- This cover forms the underside of a survey aircraft's pod beneath its camera, and comes off to reach it.
- Datum: the opening's front edge, and the boom's axis for heights.
- Opening: 282 mm long. It takes in the whole pod below a level 27 mm under the axis, with 4 mm corners.
- Pod depth on the centreline: 128 mm at the front edge, 133 mm at 140, 91 mm at the rear edge. Width at the rim: about 173 mm in front, 145 mm behind.
- A ledge inside the rim reaches 7 mm into the opening. Two M3 threads lie on the bottom line, 10 mm from the front and rear edges, 3.6 mm below the outer face.
- The camera's lens, 62 mm across, points down at 120 mm and ends 118 mm below the axis. A clear disc, 60 x 2 mm, must close the view.
- Air load: 515 Pa.
- Yearly need: 100.

The opening reaches far up both flanks, so the cover is a deep tub and not a lid. Its two screws sit at the bottom, which leaves the tall sides free to flap in the airflow. Four U-shaped ribs, 14 mm deep, hold them to shape. One rib with its 70 mm of wall has a second moment of area of 1090 mm⁴. At 515 Pa, with PA12 at 1700 MPa, each rim then bows outward by about 1.2 mm. Ribs 6 mm deep would give only 118 mm⁴ and about 11 mm, and the ledge stops a rim only inward. They stop 8 mm short of the edges to clear the ledge. The wall is 1.2 mm, with a 0.6 mm gap to the shell.

For the disc I build in a round seat 64 mm across, bored to 60.3 mm for a glue line. A floor with a 54 mm opening carries the disc from below, so it is put in from inside and cannot fall out. Its upper face lies 126 mm below the axis and leaves 8 mm to the lens.

Sintering in PA12 makes tub, hoops and window seat in one piece. A formed sheet would need the ribs and the seat bonded in. Paint finishes the outside.

The model, in CadQuery:

```python
"""Belly hatch. X runs aft, with the opening's front edge at 560; Z runs up from the boom's axis."""

import math
import cadquery as cq

SIDES = (1, -1)  # right, left
BOND = 0.15
M3_CLEAR = 3.4
POD = [(40, 29, 55, 0, 2, 2, 28), (50, 43, 63, -21, 2.2, 2.2, 26), (85, 61, 78, -52, 2.5, 2.4, 20), (140, 75, 87, -73, 2.8, 2.6, 10),
       (206, 83, 91, -80, 3, 2.7, 0), (300, 89, 92, -86, 3.1, 2.8, 0), (415, 91, 91, -108, 3.2, 3, 0), (560, 88, 88, -128, 3.2, 3.2, 0),
       (700, 85, 86, -133, 3.2, 3.4, 0), (772, 83, 82, -126, 3.2, 3.3, 0), (830, 76, 77, -97, 3.1, 3, 0), (870, 71, 73, -79, 3.1, 2.8, 0),
       (970, 55, 57, -56, 2.8, 2.6, 0), (1050, 35, 37, -36, 2.4, 2.3, 0), (1106, 20, 20, -20, 2, 2, 0)]
SEAM_X = 206
POD_END = POD[-1][0]
POD_WALL = 1.2
DRAFT = 3
POD_STATIONS = tuple(range(SEAM_X, POD_END + 1, 25))
BELLY, BELLY_Z, BELLY_R = (560, 842), -27, 4
HATCH_GAP = 0.6
LEDGE = 7
HATCH_SCREW, HATCH_SEAT, HATCH_FOOT = 10, 2, 3.6  # from the edge; depth of the head's seat and of the boss
HATCH_RIB = 14  # depth; the belly's tall sides need more
HATCH_RIBS = (586, 636, 724, 790)  # x
CAMERA_X = 680
WINDOW_D, WINDOW_T, WINDOW_Z = 60, 2, -128


def sin(angle):
    return math.sin(math.radians(angle))


def cos(angle):
    return math.cos(math.radians(angle))


def tan(angle):
    return math.tan(math.radians(angle))


def boss(place, d, z0, z1):
    """A round feature along z of the place."""
    return cq.Workplane(place).workplane(offset=z0).circle(d / 2).extrude(z1 - z0)


def through(rows, x):
    """The row at x, on curves that pass through the rows and never overshoot them."""
    k = min(max(sum(r[0] <= x for r in rows) - 1, 0), len(rows) - 2)
    rates = [[(v - u) / (b[0] - a[0]) for u, v in zip(a, b)] for a, b in zip(rows, rows[1:])]
    slopes = [rates[0], *([2 * p * q / (p + q) if p * q > 0 else 0 for p, q in zip(a, b)] for a, b in zip(rates, rates[1:])), rates[-1]]
    h = rows[k + 1][0] - rows[k][0]
    t = (x - rows[k][0]) / h
    return [(1 + 2 * t) * (1 - t) ** 2 * a + t * (1 - t) ** 2 * h * p + t * t * (3 - 2 * t) * b + t * t * (t - 1) * h * q
            for a, b, p, q in zip(rows[k], rows[k + 1], slopes[k], slopes[k + 1])]


def pod_arch(x, inset=0):
    """The lower half of the section at x, inset under the skin; drawn right to left."""
    row, ahead, behind = (through(POD, x + step) for step in (0, -1, 1))
    half, high = (row[i] - way * inset * math.hypot(1, (behind[i] - ahead[i]) / 2) for i, way in ((1, 1), (3, -1)))
    power = row[5]
    lean = tan(DRAFT) * abs(high)
    turns = [k * 0.9 for k in range(201)]
    rise = [sin(t) ** (2 / power) if 0 < k < 200 else 0 for k, t in enumerate(turns)]
    fine = [((half - lean * r) * math.copysign(abs(cos(t)) ** (2 / power), cos(t)), high * r) for t, r in zip(turns, rise)]
    run = [0]
    for a, b in zip(fine, fine[1:]):
        run.append(run[-1] + math.dist(a, b))
    points = [fine[0]]
    for k in range(1, 12):
        s = run[-1] * k / 12
        i = sum(r <= s for r in run) - 1
        points.append([u + (v - u) * (s - run[i]) / (run[i + 1] - run[i]) for u, v in zip(fine[i], fine[i + 1])])
    points.append(fine[-1])
    ways = [cq.Vector(0, -lean, way * high).normalized() * (run[-1] / 12) for way in SIDES]
    return cq.Edge.makeSpline([cq.Vector(x, *p) for p in points], tangents=ways, parameters=list(range(13)), scale=False)


def pod_band(x, outer, inner):
    """The outline at x of the lower half between two depths under the skin."""
    a, b = pod_arch(x, outer), pod_arch(x, inner)
    rims = cq.Edge.makeLine(a.endPoint(), b.endPoint()), cq.Edge.makeLine(b.startPoint(), a.startPoint())
    return cq.Wire.assembleEdges([a, rims[0], b, rims[1]])


def on_crown(x):
    """The place on the pod's bottom line, with z out of the skin."""
    ahead, z, behind = (through(POD, x + step)[3] for step in (-1, 0, 1))
    return cq.Plane(origin=(x, 0, z), xDir=(0, 1, 0), normal=(behind - ahead, 0, -2))


def hatch_room(grow=0):
    """The prism that the hatch's outline cuts from the pod."""
    front, rear = BELLY[0] - grow, BELLY[1] + grow
    low, high = -200, BELLY_Z + grow
    return (
        cq.Workplane("XY")
        .box(rear - front, 220, high - low)
        .edges("|Y")
        .fillet(max(BELLY_R + grow, 2))
        .translate(((front + rear) / 2, 0, (low + high) / 2))
    )


def hatch():
    """A flush panel with a sunk screw at each end; ribs stiffen its sides against the airflow."""
    skin = cq.Solid.makeLoft([pod_band(x, 0, POD_WALL) for x in POD_STATIONS])
    panel = cq.Workplane(obj=skin).intersect(hatch_room(-HATCH_GAP))

    rib_room = hatch_room(-LEDGE - 1)
    for x in HATCH_RIBS:
        outline = pod_band(x, POD_WALL / 2, POD_WALL + HATCH_RIB)
        rib = cq.Solid.extrudeLinear(outline, [], cq.Vector(POD_WALL, 0, 0))
        panel = panel.union(cq.Workplane(obj=rib).translate((-POD_WALL / 2, 0, 0)).intersect(rib_room))

    for x in (BELLY[0] + HATCH_SCREW, BELLY[1] - HATCH_SCREW):
        place = on_crown(x)
        panel = (
            panel.union(boss(place, 10, -HATCH_FOOT, -0.6))
            .cut(boss(place, 6.6, -HATCH_SEAT, 2))
            .cut(boss(place, M3_CLEAR, -HATCH_FOOT, 0))
        )
    return panel


window = cq.Plane(origin=(CAMERA_X, 0, WINDOW_Z), xDir=(1, 0, 0), normal=(0, 0, 1))  # seat of the camera's window
result = (
    hatch()
    .union(boss(window, WINDOW_D + 4, -5.5, WINDOW_T))
    .cut(boss(window, WINDOW_D + 2 * BOND, 0, WINDOW_T))
    .cut(boss(window, WINDOW_D - 6, -10, 0))
)
```
